- Two upright partitions in a pellet grill's fire trough. Each separates the fire from a grease channel at the side wall and carries one end of a loose deflector.
- Coordinates: x from the centreline, y from the front of the cart, z from the head's underside.
- Position: inner face at x 275; side wall at x 316.3.
- Trough inside: floor at z 112.2 from y 256.5 to 459.5, then 45° slopes up to upright ends at y 184.2 and 554.8. Its bends have a 1.2 mm inside radius.
- Deflector: y 202 to 534. Its underside falls 8° sideways from z 272 at the centreline. It must not creep forward or back.
- About 10 N from the deflector; flame on one face, running fat on the other.
- Two per grill: 4,000 a year.

Flat sheet is enough here: the load is 10 N and the trough holds the plate along its whole lower outline. I cut it by laser from 1.2 mm 430 stainless, with no bends, and weld it in. The same blank serves left and right.

The lower outline follows the trough's inside. Its corners are rounded to 2.4 mm, larger than the trough's 1.2 mm bend radius, so they do not ride up on the bends.

The top edge is the deflector's seat. At the plate's outer face the deflector's underside has dropped to z 233.2, and the seat is cut at that height. At each end the plate rises 12 mm higher. These shoulders stand 334 mm apart round the 332 mm deflector, so it has 1 mm of play at each end.

CAD program (FreeCAD, mm):

```python
"""Baffle, the right-hand one: x from its inner face, y and z as in the brief."""

from math import radians, tan

import FreeCAD as App
import Part
from FreeCAD import Vector

T = 1.2
BEND = 2 * T  # outside radius of a plain bend
DEPTH = 590
WALL_TOP = 570
BOWL_FRONT = 183
BOWL_REAR = 556
BOWL_Z = 111
BOWL = [(BOWL_FRONT, 184), (256, BOWL_Z), (460, BOWL_Z), (BOWL_REAR, 207)]
BAFFLE_X = 275
RIDGE_Z = 272
ROOF_SLOPE = 8
ROOF_Y = 368
ROOF_L = 332


def face_yz(points):
    corners = [Vector(0, y, z) for y, z in points]
    return Part.Face(Part.makePolygon(corners + corners[:1]))


seat = RIDGE_Z - (BAFFLE_X + T) * tan(radians(ROOF_SLOPE))
front, rear = ROOF_Y - ROOF_L / 2 - 1, ROOF_Y + ROOF_L / 2 + 1

above = face_yz(
    [(0, seat + 12), (front, seat + 12), (front, seat), (rear, seat), (rear, seat + 12), (DEPTH, seat + 12),
     (DEPTH, 2 * WALL_TOP), (0, 2 * WALL_TOP)]
).extrude(Vector(T, 0, 0))

outline = face_yz([(BOWL_FRONT, 2 * WALL_TOP), *BOWL, (BOWL_REAR, 2 * WALL_TOP)])
baffle = outline.makeOffset2D(-T, join=2).extrude(Vector(T, 0, 0)).cut(above)

bends = [e for e in baffle.Edges if e.BoundBox.XLength > T / 2 and e.CenterOfMass.z < seat - 1]
baffle = baffle.makeFillet(BEND, bends)

result = baffle
Part.show(result)
```
